Wet, cold fingers turn this part to set the friction of a brass weight that slides on a 3 mm arm. All depths count from the weight's end face: an M7 × 0.75 thread runs to 11.3 mm behind a 90° countersink 9 mm across, a 6.3 mm chamber ends at 13 mm, and a 90° cone, 6 mm wide at its mouth, follows. In that cone sits a rubber ring with a 3 mm bore and a 1.5 mm cord; it should be lightly squeezed when the part is 12.4 mm deep, and more as it goes further, up to a positive stop about 0.5 mm on. The arm passes right through. At most 5 mm may stand out of the weight, or travel is lost. We need 20,000 a year.

It is a hollow thumb screw, turned from brass C360 bar, threaded, knurled and painted. The 3.2 mm bore clears the arm by 0.1 mm all round.

The shank is 12.4 mm long, so its tip is at the ring's set depth when the head is level with the weight's face. From there the ring should fill its room within about a third of a turn. At the latest the 8 mm head stops the screw, 0.5 mm down in the 9 mm countersink.

A plain 6 mm nose, 2.8 mm long, passes the unthreaded end of the chamber and presses on the ring with a flat face. Behind it are 8.5 mm of thread and a 1.1 mm relief, where the threading tool can run out before the head. The thinnest wall is 1.4 mm.

The head is only 3 mm long, which spares travel but gives a small grip.

CAD program (CadQuery, mm):

```python
"""Weight collar."""

import cadquery as cq

EDGE = 0.3  # chamfer on small metal pieces
WEIGHT_BORE = 3.2
GLAND_M = 7
COLLAR_D = 8
COLLAR_HEAD = 3
COLLAR_SHANK = 12.4
COLLAR_NOSE_D, COLLAR_NOSE, COLLAR_RELIEF = 6, 2.8, 1.1


def thumb_screw(m, shank, nose_d, nose, relief, head_d, head_l):
    """From its tip: a plain nose, the thread, a relief and a knurled head."""
    profile = [
        (0, 0),
        (nose_d / 2, 0),
        (nose_d / 2, nose),
        (m / 2, nose + (m - nose_d) / 2),
        (m / 2, shank - relief),
        (nose_d / 2, shank - relief),
        (nose_d / 2, shank),
        (head_d / 2, shank),
        (head_d / 2, shank + head_l - EDGE),
        (head_d / 2 - EDGE, shank + head_l),
        (0, shank + head_l),
    ]
    return cq.Workplane("XZ").polyline(profile).close().revolve(360, (0, 0), (0, 1))


collar = (
    thumb_screw(GLAND_M, COLLAR_SHANK, COLLAR_NOSE_D, COLLAR_NOSE, COLLAR_RELIEF, COLLAR_D, COLLAR_HEAD)
    .faces(">Z")
    .workplane(origin=(0, 0, 0))
    .hole(WEIGHT_BORE)
)

result = collar
```
